Inside a hollow robot joint, a part must carry the output's angle back to a sensor at the rear, and keep cables off the spinning motor shaft.

- Positions run along the axis from the gear case's front face, positive to the rear.
- Output hub and clamping flange: 20 mm bores, from -16 to 18.5 mm. The part turns with them.
- Motor shaft: 22 mm bore, from 42.3 to 100.2 mm, up to 1600 rpm. It must not touch.
- Magnetic ring: 20 mm bore, 1.5 mm thick, its read face at 102 mm. The part carries it.
- Circuit board: face at 103.3 mm, with read heads 0.9 mm high.
- Cables inside: one of 7 mm and one of 4 mm, twisted by up to 150 degrees.
- Load: only the ring's weight and the cables' rubbing.
- 300 a year.

With almost no load, this is a matter of diameters. The outside must enter 20 mm bores and clear a 22 mm shaft; the inside should leave the cables as much room as it can.

I saw it from drawn 6061 tube and grind the outside to 19.94 mm. That leaves 0.03 mm all round for adhesive in the hub and the ring, and 1.03 mm to the spinning shaft. The bore is 17 mm: the two cables side by side take 11, so they can twist freely. The wall is just under 1.5 mm.

The tube runs from -8.5 to 102 mm, 110.5 mm in all. It starts halfway down the hub, where it is glued, and hub and flange guide it over 27 mm. That alone doesn't keep the far end true: with 0.03 mm of play all round, the end, 83.5 mm beyond the flange, can stand 0.03 + 0.06 x 83.5 / 27 = 0.2 mm off centre. At the ring's mean radius of 12.5 mm the sensor would read that as an error of about a degree. So a jig in the rear of the gear case holds the far end central, and at 102 mm, until the adhesive has set. It ends flush with the ring's read face, so nothing stands towards the read heads 0.4 mm away. A plain tube needs no shoulder, because the ring is set flush with its end.

The bore's edges are rounded to 0.5 mm at both ends, with a radius tool after sawing. Left sharp, they would chafe through the sheaths of the twisting cables. Of the 1.47 mm wall, 0.97 mm stays flat at each end, so the rear end can still be set flush with the ring.

The part in FreeCAD (millimetres):

```python
"""Wire tube 32."""

import FreeCAD as App
import Part
from FreeCAD import Vector

FIT = 0.03

# motor
stack = 18
length = 29
tube = (20, 17)  # wire tube: outside, bore
brake_length = 11
overhang = (length - stack) / 2

SHIELD_T = 6.8
READ_GAP = 1.3
HUB_GAP = 1
TUBE_EDGE = 0.5  # radius of the bore's edges, where the cables twist and rub

# joint module
cross_width = 13  # crossed roller bearing
lock_t = 4  # threaded ring that clamps the bearing's outer ring
spline_width = 14  # circular spline
cup_length = 23.8  # flexspline
hub_t = 15
floor = 3.5  # of the motor housing
shoulder = 1.5  # from the bearing to the flexspline

cross_z = lock_t
cup_z = cross_z + cross_width + shoulder
spline_z = cup_z + cup_length
floor_z = spline_z + spline_width
brake_z = floor_z + floor
stack_z = brake_z + brake_length + 1.5  # the brake reaches in under the end windings
shield_z = stack_z + stack + overhang + 0.7
board_z = shield_z + SHIELD_T
hub_z = -HUB_GAP - hub_t

outside, bore = tube[0] / 2 - FIT, tube[1] / 2
start, end = hub_z + hub_t / 2, board_z - READ_GAP

base = Vector(0, 0, start)
body = Part.makeCylinder(outside, end - start, base).cut(Part.makeCylinder(bore, end - start, base))

bore_edges = [e for e in body.Edges if isinstance(e.Curve, Part.Circle) and abs(e.Curve.Radius - bore) < 1e-6]
result = body.makeFillet(TUBE_EDGE, bore_edges)
Part.show(result)
```
